Three identical bladed discs form the last open rows of a turbomolecular pump, just before its drag stage. Their task is to stop gas from drifting back toward the inlet; pumping speed is set by the rows above.

The discs are stacked on the 14.035 mm seat of a stainless steel 420 shaft, which can be chilled for fitting. From the face on which a disc stands:
- the part below offers a flat face at least 18 mm wide;
- a fixed vane row fills 1 to 3 mm, has a 19 mm bore and leans against the rotor's blades at 20°;
- the next rotor part stands at 6 mm, and the next fixed row starts at 7 mm;
- the fixed rings round the disc have a 66 mm bore.

Keep 1 mm axially between moving and fixed blades and 0.5 mm at the tips. The rotor turns at 90,000 rpm, anticlockwise seen from the inlet, and may reach 120 °C. The disc must still grip then. Make 4,500 a year.

Holding gas back calls for flat, closely set blades. I use 30 at 20°, 2 mm high and 0.5 mm thick, with the upper edge leading so that they strike molecules downward. At the root each covers at least 2 / tan 20° = 5.5 mm of a 4.8 mm pitch, so no gap is open straight along the axis there.

The tips lie on 65 mm, 0.5 mm inside the fixed rings, and run at 306 m/s. Even a full disc of that size would see about 0.83 x 2,810 x 306² = 218 MPa. 7075-T6 yields near 500 MPa cold, keeps more than half of that at 120 °C and mills well. Each disc is turned, then its blades are cut on five axes while both faces are open.

The blades stand on a 46 mm web from 4 to 6 mm. Below it is only an 18 mm collar, which passes through the fixed row and, with the web, sets the 6 mm pitch. Spin hardly widens this thin collar: as a free ring it grows 0.004 mm. At 120 °C the aluminium also outgrows the steel shaft by 14 x 100 x (23.6 - 10.3) x 10⁻⁶ = 0.019 mm. That leaves 0.012 mm of its 0.035 mm shrink, so it still grips at speed. The bore is honed to hold that fit.

CAD program (CadQuery, mm):

```python
"""Compression disc."""

import math
import cadquery as cq

EDGE = 0.2  # broken edges
SHAFT_D = 14
HUB_D = 18
blades, angle, root, height, thick = 30, 20, 23, 2, 0.5
stator_height = 2
ROTOR_D = 65  # 306 m/s at the tips
BLADE_GAP = 1

# Height of a rotor disc's blades above its hub's underside.
blade_seat = stator_height + 2 * BLADE_GAP
top = blade_seat + height


def blade(z):
    """One flat blade with its upper edge leading."""
    ring = (
        cq.Workplane("XY", origin=(0, 0, z))
        .circle(ROTOR_D / 2)
        .circle(root - 0.5)
        .extrude(height)
    )
    return (
        cq.Workplane("YZ", origin=(0, 0, z + height / 2))
        .transformed(rotate=(0, 0, angle))
        .rect(height / math.sin(math.radians(angle)), thick)
        .extrude(ROTOR_D)
        .intersect(ring)
    )


# Spin hardly widens the thin collar under the web, so it still grips at full speed and 120 C.
disc = (
    cq.Workplane("XZ")
    .polyline([
        (HUB_D / 2 - EDGE, 0),
        (HUB_D / 2, EDGE),
        (HUB_D / 2, blade_seat),
        (root, blade_seat),
        (root, top),
        (SHAFT_D / 2 + EDGE, top),
        (SHAFT_D / 2, top - EDGE),
        (SHAFT_D / 2, EDGE),
        (SHAFT_D / 2 + EDGE, 0),
    ])
    .close()
    .revolve(360, (0, 0, 0), (0, 1, 0))
)

one = blade(blade_seat).val()
row = (
    cq.Workplane("XY")
    .polarArray(0, 0, 360, blades)
    .eachpoint(lambda loc: one.moved(loc))
)

result = disc.union(row)
```
